- Right half of a folding binocular: holds one eyepiece and a glass block, and swings to suit the user's eyes.
- Datum, mm: hinge axis; x toward the eyepiece; z from the open end.
- Eyepiece tube: parallel to the hinge at x 39, thread M24 x 0.75, shoulder on z 52.
- Glass, 17 wide: x -8.5 to 47.5; up to z 16.2, and beyond x 30.5 up to z 33.2. Its corners at the hinge are ground to 10 radius about the hinge axis.
- A flat plate closes z 0, with two M2 screws at x 25, y ±14.3.
- The left half turns on z 23.5 about the hinge, its end rounded to 14 radius. A bush with an M17 x 0.75 thread joins the two, and a spring pulls them together with 100 N.
- A 2.5 mm pin at x -11.2, standing up from z 23.5, limits the fold.
- 3,000 a year.

Thin walls round an odd-shaped block of glass, 3,000 times a year, call for die casting: A380, painted black. The box is open at z 0, where the core draws and the glass goes in. Its walls grow from 2.2 mm there to 2.9 at the eyepiece end, because inside and outside both have draft. The crease in the outline beside the hinge, at x 8.6, y -11, misses this: as drawn, only 1.0 mm of wall is left there at the open end. Before the die is cut, the cavity must be drawn in at the crease to leave 1.7 mm, which still clears the glass by 0.4 mm.

The outline is a teardrop, 14 mm in radius at the hinge and 21 at the eyepiece. Over the hinge the body stops at z 23.5, and its step at x 15.5 clears the left half's rounded end by 1.5 mm.

Both threaded walls are 4 mm, five turns of a 0.75 thread. Under the hinge wall 3.3 mm remain above the glass. I have both threads and their faces machined square to the open end, since a leaning eyepiece would split the image. One side is flat, with a 12 mm opening and two M2 threads for a cover.

The part in build123d (millimetres):

```python
"""Right housing."""

from math import acos, asin, atan2, cos, degrees, radians, sin
from typing import NamedTuple
from build123d import *

UP = (0, 0, 1)
DOWN = (0, 0, -1)
SIDES = (1, -1)
COARSE = {2: 0.4, 2.5: 0.45, 3: 0.5, 4: 0.7, 5: 0.8, 6: 1}  # ISO metric pitches
CLEAR = {2: 2.4, 2.5: 2.9, 3: 3.4, 4: 4.5, 5: 5.5}


class Drilled(NamedTuple):
    """A hole. With a pitch it is tapped; sink is the diameter of a 90 degree countersink."""
    at: tuple
    along: tuple
    d: float
    depth: float
    pitch: float = 0
    blind: bool = False
    sink: float = 0
    ream: bool = False


def polar(r, angle):
    return r * cos(radians(angle)), r * sin(radians(angle))


def both(half):
    """A closed outline from the half with a positive second coordinate."""
    return [*half, *((u, -v, *r) for u, v, *r in reversed(half))]


def outline(points):
    """A face through corners (u, v) or (u, v, radius)."""
    face = Face(Wire.make_polygon([p[:2] for p in points]))
    for u, v, *radius in points:
        if radius:
            face = face.fillet_2d(radius[0], [face.vertices().sort_by_distance((u, v, 0))[0]])
    return face if face.normal_at().Z > 0 else -face


def prism(points, axis, a, b):
    """An outline in the two other axes, extruded from a to b along "x", "y" or "z"."""
    plane = {"x": Plane.YZ.offset(a), "y": Plane.XZ.offset(-b), "z": Plane.XY.offset(a)}[axis]
    return Solid.extrude(plane * outline(points), plane.z_dir * (b - a))


def taper(plane, start, end, length):
    """A drafted body from one outline to another."""
    return Solid.make_loft([(p * outline(o)).outer_wire() for p, o in ((plane, start), (plane.offset(length), end))], True)


def rib(at, z0, z1, half, reach):
    """A drafted rib from a screw's place out to the wall."""
    r, angle = Vector(at).length, degrees(atan2(at[1], at[0]))
    ends = [both([(r - g, g, g / 2), (reach, g)]) for g in half]
    return taper(Plane.XY.offset(z0), *ends, z1 - z0).rotate(Axis.Z, angle)


def spun(points):
    """A solid of revolution about z from a closed (diameter, z) section."""
    return Solid.revolve(Plane.XZ * outline([(d / 2, *rest) for d, *rest in points]), 360, Axis.Z)


def cut(*tools):
    add(list(tools), mode=Mode.SUBTRACT)


def drill(holes):
    """Cuts holes in the piece that is being built; blind ones end in the drill's point."""
    tools = []
    for h in holes:
        core, deep = h.d - h.pitch, h.depth + 2 * h.pitch
        mouth = [(h.sink, -1), (h.sink, 0), (h.d, (h.sink - h.d) / 2)] if h.sink else [(h.d, -1)]
        end = [(core, h.depth), (core, deep)] * bool(h.pitch) + [(0, deep + 0.3 * core)] if h.blind else [(0, h.depth)]
        tools.append(Plane(h.at, z_dir=h.along).location * spun([(0, -1), *mouth, (h.d, h.depth), *end]))
    if tools:
        cut(*tools)


def passing(places, along, m, depth, sunk=False):
    """Clearance holes for M screws, countersunk for ISO 10642 if sunk."""
    return [Drilled(tuple(at), tuple(along), CLEAR[m], depth, sink=round(2.24 * m + 0.05, 1) * sunk) for at in places]


def tapped(holes, m, depth, blind=True):
    """The threads that the screws of these clearance holes go into."""
    return [Drilled(tuple(Vector(h.at) + Vector(h.along) * h.depth), h.along, m, depth, COARSE[m], blind) for h in holes]


def moved(holes, place):
    return [h._replace(at=tuple((place * Pos(h.at)).position), along=tuple(Vector(h.along).transform(Matrix(place.wrapped.Transformation()), is_direction=True))) for h in holes]


def arc_slot(radius, start, end, width):
    return Face(Edge.make_circle(radius, start_angle=start, end_angle=end).offset_2d(width / 2))


EYE_ARM = 39
EYE_SPACING = 64
SPACING_RANGE = (55, 75)
FOLD_R = 11.2
droop = lambda spacing: degrees(acos(spacing / 2 / EYE_ARM))
SWING = droop(SPACING_RANGE[1]) - droop(EYE_SPACING), droop(SPACING_RANGE[0]) - droop(EYE_SPACING)
HINGE_D, HINGE_THREAD, TUBE_THREAD = 18, (17, 0.75), (24, 0.75)
PLATE_T, HOUSING_L, KNUCKLE_L, KNUCKLE_R, EYE_R, FLAT_Y, STEP_X, HOUSING_DRAFT = 5, 52, 23.5, 14, 21, -18.5, 15.5, 0.7
KNUCKLE_WALL = 4
END_WALL = 4
housing_l = lambda right: HOUSING_L if right else HOUSING_L - 0.8  # the left one is shorter, to swing clear of the microscope's head
PLATE_SCREWS = passing([(25, s * 14.3, -PLATE_T) for s in SIDES], UP, 2, PLATE_T, True)
COVER_AT = Pos(35, FLAT_Y, 0) * Rot(90 - degrees(HOUSING_DRAFT / HOUSING_L), 0, 0) * Pos(0, HOUSING_L / 2, 0)
COVER_T = 2
COVER_SCREWS = passing([(-4, s * 19, COVER_T) for s in SIDES], DOWN, 2, COVER_T, True)
FOLD_PIN = Drilled((-FOLD_R, 0, KNUCKLE_L), DOWN, 2.48, 4.5, blind=True, ream=True)
FOLD_ARC = [2 * (droop(EYE_SPACING) + a) + 0.75 * s for a, s in zip(SWING, SIDES)]


def teardrop(less=0.0):
    """The housings' outline: round at hinge and eyepiece, flat below."""
    lean, small, large, flat = 90 + degrees(asin((EYE_R - KNUCKLE_R) / EYE_ARM)), KNUCKLE_R - less, EYE_R - less, FLAT_Y + less
    eye = lambda angle: Vector(EYE_ARM, 0) + Vector(*polar(large, angle))
    corner, foot, start = eye(degrees(asin(flat / large))), Vector(21 + 0.3 * less, flat), polar(small, -52)
    return Wire([Edge.make_three_point_arc(polar(small, lean), (-small, 0), start), Edge.make_line(start, foot), Edge.make_line(foot, corner),
                 Edge.make_three_point_arc(corner, eye(0), eye(lean)), Edge.make_line(eye(lean), polar(small, lean))])


def housing_body(less=0.0, knuckle=KNUCKLE_L, end=HOUSING_L):
    with BuildPart() as body:
        add(Solid.make_loft([teardrop(less), Pos(0, 0, end) * teardrop(less + HOUSING_DRAFT * (1 + bool(less)) * end / HOUSING_L)], True))
        cut(prism([(-20, knuckle), (STEP_X + less, knuckle), (STEP_X + less + 0.7, 60), (-20, 60)], "y", -30, 30))
    return body.part


def housing_casting(right, stock=0.0):
    with BuildPart() as housing:
        add(housing_body(0, KNUCKLE_L + stock, housing_l(right) + stock))
        cut(housing_body(2.2, KNUCKLE_L - KNUCKLE_WALL, housing_l(right) - END_WALL))
        for h in PLATE_SCREWS:
            add(Pos(h.at[0], 0) * rib((0, h.at[1]), 0, HOUSING_L - 2, (2.2, 3), 22) & housing_body(1.2))
        if not right:  # the pin of the right housing runs here
            with BuildSketch(Plane.XY.offset(KNUCKLE_L - 2.3)):
                add(arc_slot(FOLD_R, *FOLD_ARC, 2.8))
            extrude(amount=2.3 + stock, mode=Mode.SUBTRACT)
    return housing.part


def housing_holes(right):
    access = [Drilled((0, 0, 0), DOWN, 12, 3), *tapped(COVER_SCREWS, 2, 3, False)]
    hinge = Drilled((0, 0, KNUCKLE_L), DOWN, HINGE_THREAD[0], KNUCKLE_WALL, HINGE_THREAD[1]) if right else Drilled((0, 0, KNUCKLE_L), DOWN, HINGE_D, KNUCKLE_WALL, ream=True)
    return [hinge, *tapped(PLATE_SCREWS, 2, 6.5), *moved(access, COVER_AT), *[FOLD_PIN, Drilled((EYE_ARM, 0, HOUSING_L), DOWN, TUBE_THREAD[0], END_WALL, TUBE_THREAD[1])] * right]


right = True

with BuildPart() as housing:
    add(housing_casting(right))
    drill(housing_holes(right))

result = housing.part
```
